- One a year, for the middle of a scent-spraying drone.
- Liquid arrives from three bottles and leaves to six arms. Every arm should get the same pressure, whichever bottle is open.
- Datum: the aircraft's upright axis, and the flat underside of the mast's foot, 30 mm across.
- Hoses: all run level, 5 mm below that face. Outlets point to 0, 60, 120, 180, 240 and 300°; inlets come from 90, 210 and 330°.
- Hose fittings: M5, thread 4 mm long, 8 mm hexagon body.
- Mounting: three M3 studs come down through the foot on a 12 mm radius at 30, 150 and 270°. They end 13 mm below the face and take 2.4 mm nuts.
- Pressure: 2 bar in use, 3 bar at most. Rose water.

Nine hoses meet at one height. A chain of tees would put some arms further along than others; one block with all ways meeting in its centre treats them alike. It is milled from 6061-T6 plate and drilled from the sides, with no plugs to leak.

Nine ports at these angles suit twelve equal flats. Three flats stay free, and the studs pass behind them. At 40 mm across flats each side is 10.7 mm wide, so an 8 mm hexagon, 9.2 mm over its corners, can turn beside its neighbour.

Each port has 5 mm of M5 thread for a 4 mm fitting, then a 2.5 mm way to the centre. Between neighbouring ports, 30° apart, at least 2.6 mm of metal is left before the narrower ways merge. Between a port and a stud hole it is about 3 mm.

The block is 10 mm thick, which centres the ports 5 mm under the foot and leaves 3 mm of stud for the nut.

The model, in FreeCAD:

```python
"""Manifold. z = 0 is the height of the ports, 5 mm below the underside of the mast's foot; z points up."""

import math

import FreeCAD as App
import Part
from FreeCAD import Vector

ARMS = [60 * k for k in range(6)]
BOTTLES = [90, 210, 330]
M3_CLEAR = 3.4
PORT_THREAD = 5
PORT_TAP = 5
PORT_DRILL = 7
WAY_D = 1.6
MANIFOLD_AF, MANIFOLD_H, MANIFOLD_WAY, STUD_R, STUD_ANGLES = 40, 10, 2.5, 12, [30, 150, 270]


def polar(radius, angle, z=0):
    a = math.radians(angle)
    return Vector(radius * math.cos(a), radius * math.sin(a), z)


def port(depth, way=WAY_D, deeper=0):
    """An M5 liquid port along -z, and the way that leads on from it."""
    tap = PORT_TAP + deeper
    drill = PORT_DRILL + deeper
    hole = Part.makeCylinder(PORT_THREAD / 2, tap, Vector(0, 0, -tap))
    hole = hole.fuse([
        Part.makeCylinder(2.1, drill, Vector(0, 0, -drill)),
        Part.makeCylinder(way / 2, depth, Vector(0, 0, -depth)),
    ])
    return hole.removeSplitter()


corner_r = MANIFOLD_AF / 2 / math.cos(math.radians(15))
corners = [polar(corner_r, 15 + 30 * k, -MANIFOLD_H / 2) for k in range(12)]
manifold = Part.Face(Part.makePolygon(corners + corners[:1])).extrude(Vector(0, 0, MANIFOLD_H))
manifold = manifold.cut([
    Part.makeCylinder(M3_CLEAR / 2, MANIFOLD_H, polar(STUD_R, a, -MANIFOLD_H / 2)) for a in STUD_ANGLES
])

ports = []
for a in ARMS + BOTTLES:
    turn = App.Placement(Vector(0, 0, 0), App.Rotation(Vector(0, 0, 1), a))
    side = App.Placement(Vector(MANIFOLD_AF / 2, 0, 0), App.Rotation(Vector(0, 1, 0), 90))
    ports.append(port(MANIFOLD_AF / 2, MANIFOLD_WAY).transformed((turn * side).toMatrix()))
manifold = manifold.cut(ports)

result = manifold
Part.show(result)
```
